Cap of an outdoor parcel drop box; 3,000 needed a year.
- Keeps rain off the joints between roof and walls.
- Datum: centreline, front face of the posts (y = 0), ground.
- Walls: outer faces at x = ±203.5, rear face at y = 377, top at z = 1,029.2. The front posts cover x = 185 to 203.5 on each side.
- Fixing points in the wall tops: Ø7 holes at x = ±195.5, y = 70 and 306, reached only from inside.
- A flap fills the front between the posts. Its top edge is at z = 1,009 and needs about 3 mm of air.
- Couriers put their fingers under that gap every day.
- A stop channel hangs from the underside at y = 88.5.
- The whole box may be 460 wide and 1,150 high.

Rain is kept out by overlap, not by a seal. The cap is 410 × 380 with a rim 18 deep all round, which clears the walls by 0.7 mm and ends 3 mm above the flap.

It is 0.76 mm stainless 430, laser cut, folded on a press brake and powder coated. The four corners stay open: this saves a weld and its grinding on a visible part. There are no holes on top; M4 studs welded underneath go through the walls' flanges.

Between the posts a hand comes close to the rim. There its lower edge turns inward by 10 mm, so the fingers meet a bend and not a cut edge. This return is 368 long in a 370 notch, and the 1 mm at each end relieves the bend. Over the posts the rim stays plain, because a return would hit them.

The model, in FreeCAD:

```python
"""Roof. A cap over the walls; between the posts its rim is turned in, so that no hand meets a raw edge.

Z = 0 is the cap's top, 1,030 above the ground; X and Y are the brief's.
"""

import FreeCAD as App
import Part
from FreeCAD import Vector

WIDTH = 410
DEPTH = 380
T = 0.76  # panel sheet and its inside bend radius
BEND = 2 * T  # outside bend radius
EAVE, RIM = 1.5, 18
RETURN = 10  # turned-in edges
OPENING = 370
JAMB = OPENING / 2


def edge_at(solid, x, y, z):
    """The edge whose middle is nearest to the point."""
    point = Vector(x, y, z)
    return min(solid.Edges, key=lambda edge: edge.CenterOfMass.distanceToPoint(point))


def channel(width, length):
    """Sheet folded down at both sides, centred on the origin and running along Y, with its top at Z = 0."""
    half = width / 2
    outline = [
        (half, -RIM),
        (half, 0),
        (-half, 0),
        (-half, -RIM),
        (T - half, -RIM),
        (T - half, -T),
        (half - T, -T),
        (half - T, -RIM),
        (half, -RIM),
    ]
    profile = Part.makePolygon([Vector(x, -length / 2, z) for x, z in outline])
    sheet = Part.Face(profile).extrude(Vector(0, length, 0))
    sheet = sheet.makeFillet(T, [edge_at(sheet, x, 0, -T) for x in (T - half, half - T)])
    return sheet.makeFillet(BEND, [edge_at(sheet, x, 0, 0) for x in (-half, half)])


front = -EAVE

sides = channel(WIDTH, DEPTH - 2 * BEND)
ends = channel(DEPTH, WIDTH - 2 * BEND).rotated(Vector(0, 0, 0), Vector(0, 0, 1), 90)
roof = sides.fuse(ends).removeSplitter().translated(Vector(0, DEPTH / 2 - EAVE, 0))

# leaves a bend relief at each end of the return
roof = roof.cut(
    Part.makeBox(OPENING, 2 * BEND, BEND + T, Vector(-JAMB, front - BEND, -RIM))
)

outline = [
    (front, -BEND),
    (front, -RIM),
    (front + RETURN, -RIM),
    (front + RETURN, T - RIM),
    (front + T, T - RIM),
    (front + T, -BEND),
    (front, -BEND),
]
profile = Part.makePolygon([Vector(1 - JAMB, y, z) for y, z in outline])
turned_in = Part.Face(profile).extrude(Vector(2 * (JAMB - 1), 0, 0))
turned_in = turned_in.makeFillet(T, [edge_at(turned_in, 0, front + T, T - RIM)])
turned_in = turned_in.makeFillet(BEND, [edge_at(turned_in, 0, front, -RIM)])

result = roof.fuse(turned_in).removeSplitter()
Part.show(result)
```
